Behind a router's table, the open bed needs a floor that keeps chips out. Measure back from the table's rear edge and sideways from the centreline. The floor lies on three steel cross members, 100 mm wide, centred 33, 785 and 1,325 mm back. Each has M6 threads every 235 mm, out to ±940. Side bars at ±957 mm are level with them. The space ends at ±960 mm, and 1,381 mm back.

A tool rack of about 30 kg stands on the middle member and uses its threads at ±470 and ±705 mm. A tool-length sensor sits 145 mm back, 800 mm to the right, with M4 screws 30 mm to either side and a 5 mm cable below. Nobody walks here. One per machine, 120 a year.

With only chips to carry between the members, a flat sheet is enough. I laser-cut it from 2 mm DC01, 1,916 x 1,378 mm, which leaves 1 to 2 mm at every edge so that it drops in. It is powder-coated.

Thirteen M6 screws hold it: five on the front and rear members, three on the middle one. The rack's four screws pass through holes of their own, so its weight goes straight into the steel below. These seventeen holes are all 6.6 mm.

The sensor's screws would find little thread in 2 mm sheet, so two 5.4 mm holes take M4 press nuts. A 14 mm hole lets the cable drop. The sensor stands 62 mm from the nearest member's edge, where the sheet can give a little, so its repeatability must be tested. The widest gap between members is 652 mm, so the deck shouldn't be stepped on.

The part in CadQuery (millimetres):

```python
"""Deck. The origin is the middle of its underside, 691 mm behind the table's rear edge; x runs right, y back, z up.

DECK_ROWS and SETTER_AT count y from the machine's own zero, 2,955 mm ahead of that edge.
"""

import cadquery as cq

SIDES = (1, -1)
SHEET_T = 2
CLEARANCE = {4: 4.5, 6: 6.6}
CLINCH_HOLE = {4: 5.4}
TABLE_FRONT = -45
PLATE_L, PLATES = 750, 4
ROW_X = [235 * k for k in range(-4, 5)]
BED_HALF = 960
DECK_ROWS = (2988, 3740, 4280)
DECK_L = 1378

DECK_Y = TABLE_FRONT + PLATES * PLATE_L + 2 + DECK_L / 2
DECK_SCREWS = [(x, y) for y, step in zip(DECK_ROWS, (2, 4, 2)) for x in ROW_X[::step]]
SETTER_AT = (800, 3100)
SETTER_NUTS = [(SETTER_AT[0] + x, SETTER_AT[1]) for x in (-30, 30)]
TOOL_FOOT_SCREWS = [(s * x, DECK_ROWS[1]) for s in SIDES for x in ROW_X[6:8]]

deck = (
    cq.Workplane("XY")
    .box(2 * BED_HALF - 4, DECK_L, SHEET_T, centered=(True, True, False))
    .edges("|Z")
    .fillet(2)
    .copyWorkplane(cq.Workplane("XY", origin=(0, -DECK_Y, 0)))
    .pushPoints(DECK_SCREWS + TOOL_FOOT_SCREWS)
    .circle(CLEARANCE[6] / 2)
    .cutBlind(SHEET_T)
    .pushPoints(SETTER_NUTS)
    .circle(CLINCH_HOLE[4] / 2)
    .cutBlind(SHEET_T)
    .pushPoints([SETTER_AT])
    .circle(14 / 2)
    .cutBlind(SHEET_T)
)

result = deck
```
